- Holds one gearmotor on the main board of a small racing robot. Distances are from the robot's centre line and the motor's axis.
- Motor can: 15 mm round with two flats 12 mm apart, at top and bottom. It runs from 5 to 32 mm off centre. A fully round 15 mm gearhead follows outboard.
- Axis: 7.5 mm above the board's top face.
- Board: 1.6 mm thick, with a notch 10.4 mm wide under the axis, from 18.6 mm off centre to its outer edge. Four 2.2 mm holes lie ±10 mm from the axis, at 22 and 29 mm off centre. Thread-forming M2x16 screws come up through them from below.
- Nothing may hang below the board, apart from screw heads.
- A battery holder begins 21 mm ahead of the axis.
- Torque: up to 0.035 N·m, both ways. The floor pushes the wheel up with 0.8 N, 68 mm off centre.
- Side knocks on the wheel must not shift the motor inward.
- 10 a year.

Torque that reverses at every braking shouldn't depend on friction in plastic. The bore therefore copies the can's round and flats with 0.1 mm play. The flats are 9 mm wide, so 0.035 N·m puts only about 4 N on their edges.

The collar is 13 mm wide, and its outer face lies where the round gearhead begins. That shoulder can't enter the flatted bore, which stops inward knocks.

A 1.2 mm slit opens the rear side. The two rear screws cross it, run free through the lower 9 mm and bite in 1.7 mm holes above, so the screws that fix the clamp also close it on the can.

Below the can only 1.45 mm would remain above the board. A 10 mm wide belly fills the board's notch and brings that to about 3 mm, flush with the underside.

It is printed in PETG with the bore upright, so the collar's pull runs along the layers.

CAD program (CadQuery, mm):

```python
"""Motor clamp. A slit collar; the two rear screws cross the slit and draw it shut. Its flats key the can, and the gearhead stops on its outer face.
The origin is on the board's top face, under the motor's axis and the middle of the collar's width, 25.5 mm off the robot's centre line; +x is the rear, +z is up."""

import cadquery as cq

TYRE_D = 22
AXLE_Z = TYRE_D / 2
MOTOR_D = 15
CAN_OVER_FLATS = 12
BOARD_TOP = AXLE_Z - MOTOR_D / 2
SCREW_HOLE_D = 2.2
SCREW_PILOT_D = 1.7
LEAD_IN = 0.4
CLAMP_L, CLAMP_W, CLAMP_TOP, CLAMP_CORNER_R = 25, 13, 23.5, 1
CLAMP_SCREW_PITCH = (20, 7)
CLAMP_PLAY, CLAMP_SLIT, CLAMP_CLEAR_DEPTH = 0.1, 1.2, 9
BELLY_W = 10
BELLY_H = 1.6


def can_section(grow=0):
    """The motor's round with its two flats, grown all round."""
    return (
        cq.Sketch()
        .circle(MOTOR_D / 2 + grow)
        .rect(2 * MOTOR_D, CAN_OVER_FLATS + 2 * grow, mode="i")
    )


axle, bore = AXLE_Z - BOARD_TOP, can_section(CLAMP_PLAY / 2)
collar = (
    cq.Workplane("XY")
    .box(CLAMP_L, CLAMP_W, CLAMP_TOP - BOARD_TOP, centered=(True, True, False))
    .edges("|Y and >Z")
    .fillet(CLAMP_CORNER_R)
)
belly = (
    cq.Workplane("XY", origin=(0, 0, -BELLY_H))
    .box(BELLY_W, CLAMP_W, BELLY_H, centered=(True, True, False))
    .edges("|Y and <Z")
    .chamfer(LEAD_IN)
)
can = cq.Workplane("XZ", origin=(0, 0, axle)).placeSketch(bore).extrude(CLAMP_W, both=True)
slit = cq.Workplane("XY", origin=(0, 0, axle)).box(
    CLAMP_L, CLAMP_W, CLAMP_SLIT, centered=(False, True, True)
)

clamp = (
    collar.union(belly)
    .cut(can)
    .faces("<Y or >Y")
    .edges()
    .chamfer(LEAD_IN)
    .cut(slit)
    .copyWorkplane(cq.Workplane("XY"))
    .rarray(*CLAMP_SCREW_PITCH, 2, 2)
    .circle(SCREW_PILOT_D / 2)
    .cutThruAll()
    .copyWorkplane(cq.Workplane("XY"))
    .rarray(*CLAMP_SCREW_PITCH, 2, 2)
    .circle(SCREW_HOLE_D / 2)
    .cutBlind(CLAMP_CLEAR_DEPTH)
)

result = clamp
```
